This nut ties the screw of a robotic thumb to the thumb's carrier. The stainless screw is 6-32 UNC and tilts by more than 50° as the thumb bends, so the nut must turn between two ears of the carrier, 10.4 mm apart, about an axis that crosses the screw's at right angles. Two steel pins with 2.5 mm spigots, 2.3 mm long, are fixed in the nut and run in the ears. From the pivot axis, the carrier's body is 5.1 mm away; with the thumb fully bent, the motor housing's nose comes within 2.8 mm along the screw; with it open, the screw's full thread ends 1.3 mm beyond the axis. The load is 151 N along the screw. Greased, indoors; 300 a year.

A steel screw turning under 151 N wants bronze, so the nut is a phosphor bronze block, milled from both sides and tapped through.

Along the screw it is 5 mm long, which leaves 0.3 mm to the housing's nose. With the thumb open, 2.5 + 1.3 = 3.8 mm of thread still engages, about 19 mm² of flank, so the pressure is 8 MPa at its worst. Across the ears it is 10.2 mm wide, 0.1 mm free on each side. Its depth of 6.6 mm keeps the corners within 4.2 mm of the pivot, so they swing clear of the carrier's body.

A through pin would cut the thread in two. The pins therefore press into blind seats, reamed to 2.48 mm and 2.3 mm deep. The drill's run-out ends 0.5 mm short of the thread, which stays whole.

The model, in build123d:

```python
"""Thumb nut. Turns on two stub pins between the carrier's ears. Their seats are blind and leave the thread whole."""

from math import acos, sin, tan
from build123d import *

PRESS = 0.02
HINGE_D = 2.5
REAMER_RUN_OUT = 0.55
NUT_DEPTH = 6.6
THUMB_SCREW_D = 3.505
THUMB_NUT_LENGTH = 5
THUMB_NUT_WIDTH = 10.2
STUB_SEAT = 2.3


def outline(corners):
    """A face from its corners, each sharp or rounded."""
    points, path = [Vector(c[0], c[1]) for c in corners], []
    for k, corner in enumerate(corners):
        at = points[k]
        if len(corner) == 2:
            path.append([at])
            continue
        back, on = (points[k - 1] - at).normalized(), (points[(k + 1) % len(points)] - at).normalized()
        half = acos(back.dot(on)) / 2
        run, rise = corner[2] / tan(half), corner[2] / sin(half) - corner[2]
        path.append([at + back * run, at + (back + on).normalized() * rise, at + on * run])
    edges = []
    for part, following in zip(path, path[1:] + path[:1]):
        if len(part) == 3:
            edges.append(Edge.make_three_point_arc(*part))
        if (part[-1] - following[0]).length > 1e-6:
            edges.append(Edge.make_line(part[-1], following[0]))
    face = Face(Wire(edges))
    return face if face.normal_at().Z > 0 else -face


def oblong(u0, u1, v0, v1, radius=0):
    return [(u, v, radius) if radius else (u, v) for u, v in ((u0, v0), (u1, v0), (u1, v1), (u0, v1))]


def disc(centre, radius):
    return Pos(*centre) * Face(Wire.make_circle(radius))


def as_face(shape):
    return outline(shape) if isinstance(shape, list) else shape


def along_y(shape, y0, y1, mode=Mode.ADD):
    """Extrudes an (x, z) sketch."""
    return extrude(Plane.XZ.offset(-y0) * as_face(shape), y1 - y0, dir=(0, 1, 0), mode=mode)


def across(shape, width=120, mode=Mode.ADD):
    """Extrudes an (x, z) sketch evenly to both sides."""
    return along_y(shape, -width / 2, width / 2, mode)


def drilled(d, at, way, depth):
    extrude(Plane(at, z_dir=way) * disc((0, 0), d / 2), depth, mode=Mode.SUBTRACT)


def blind_seat(d, at, way, depth):
    """A reamed hole, with the run-out of its flat-bottomed drill."""
    drilled(d, at, way, depth)
    drilled(round(d - 0.2, 1), at, way, depth + REAMER_RUN_OUT)


with BuildPart() as nut:
    across(oblong(-THUMB_NUT_LENGTH / 2, THUMB_NUT_LENGTH / 2, -NUT_DEPTH / 2, NUT_DEPTH / 2, 0.5), THUMB_NUT_WIDTH)
    drilled(THUMB_SCREW_D, (-5, 0, 0), (1, 0, 0), 10)
    for side in (-1, 1):
        blind_seat(HINGE_D - PRESS, (0, side * THUMB_NUT_WIDTH / 2, 0), (0, -side, 0), STUB_SEAT)

result = nut.part
```
